A racing seat is held by its two sides above two steel cross bars, on a platform that moves. Take the bars' top as zero height and the line midway between them as zero length. The bars are 80 mm wide, centred at ±75 mm, with M8 threads 22 mm either side of each centre, 39 mm inward from the seat's side faces. Each side face has M8 threads at -135 mm, 115 high, and at +135 mm, 140 high. The driver loads the seat with 2,400 N downward and 1,300 N sideways. The belts are anchored elsewhere. Two brackets per simulator make 24 a year, for indoor use.

Left and right differ only in which end has the higher hole. With both heights drilled at both ends, one bracket serves either side, and the shop cuts and folds a single part.

It is a folded angle of 6 mm S355, 340 mm long and 165 high, with an inside bend radius of 10 mm. The 70 mm foot turns in under the seat, so nothing sticks out beside the driver. The upright stands over the bars, so weight goes straight down into them.

Sideways force bends the upright at the fold. If one bracket took all 1,300 N at 140 mm, and only the 160 mm over the bars resisted, the stress would be 182,000 / 960 = 190 MPa, about half the yield.

The upright's top edge dips to about 113 mm between the two ends, where no bolt needs it. All holes are 9 mm, for M8.

CAD program (CadQuery, mm):

```python
"""Seat bracket. A folded angle with its foot under the seat; both ends have both heights of hole, so that it serves left and right."""

import cadquery as cq

RAIL = 80
SLEEPER_T = 10
RAIL_TOP = SLEEPER_T + RAIL
BELT_BAR_X = (-300, 60)
BELT_BAR_T = 15
ANCHOR_Z = RAIL_TOP + BELT_BAR_T
SEAT_BOLTS = [(0, 220), (270, 245)]
SEAT_BARS_X = (BELT_BAR_X[1], 210)
SEAT_MID = sum(SEAT_BARS_X) / 2
BRACKET_T, BRACKET_R, BRACKET_L, BRACKET_H, BRACKET_FOOT = 6, 10, 340, 165, 70
BRACKET_BOLTS = [(x, 45) for x in (-22, 22)]  # on each bar: from its middle, and from the bracket's outer face
CLEAR = {3: 3.4, 4: 4.5, 5: 5.5, 6: 6.6, 8: 9, 10: 11, 12: 13.5}

BRACKET_FEET = [(bar - SEAT_MID + x, y) for bar in SEAT_BARS_X for x, y in BRACKET_BOLTS]
BRACKET_ANCHORS = [(x - SEAT_MID, z - ANCHOR_Z) for x, _ in SEAT_BOLTS for _, z in SEAT_BOLTS]

end = BRACKET_L / 2
half = [(end, 0), (end, BRACKET_H), (end - 70, BRACKET_H)]

# The folded angle
angle = (
    cq.Workplane("YZ")
    .polyline([
        (0, 0),
        (BRACKET_FOOT, 0),
        (BRACKET_FOOT, BRACKET_T),
        (BRACKET_T, BRACKET_T),
        (BRACKET_T, BRACKET_H),
        (0, BRACKET_H),
    ])
    .close()
    .extrude(end, both=True)
    .edges(cq.selectors.NearestToPointSelector((0, BRACKET_T, BRACKET_T)))
    .fillet(BRACKET_R)
    .edges(cq.selectors.NearestToPointSelector((0, 0, 0)))
    .fillet(BRACKET_R + BRACKET_T)
)

# Its outline from the front, with the dip between the two ends
outline = (
    cq.Workplane("XZ")
    .polyline([*half, (0, BRACKET_H - 70), *[(-x, z) for x, z in reversed(half)]])
    .close()
    .extrude(-BRACKET_FOOT)
    .edges("|Y and >Z")
    .fillet(20)
    .edges("|Y")
    .edges(cq.selectors.NearestToPointSelector((0, BRACKET_FOOT / 2, BRACKET_H - 70)))
    .fillet(80)
)

foot_holes = cq.Workplane("XY").pushPoints(BRACKET_FEET).circle(CLEAR[8] / 2).extrude(BRACKET_T)
anchor_holes = cq.Workplane("XZ").pushPoints(BRACKET_ANCHORS).circle(CLEAR[8] / 2).extrude(-BRACKET_T)

bracket = angle.intersect(outline).cut(foot_holes).cut(anchor_holes)

result = bracket
```
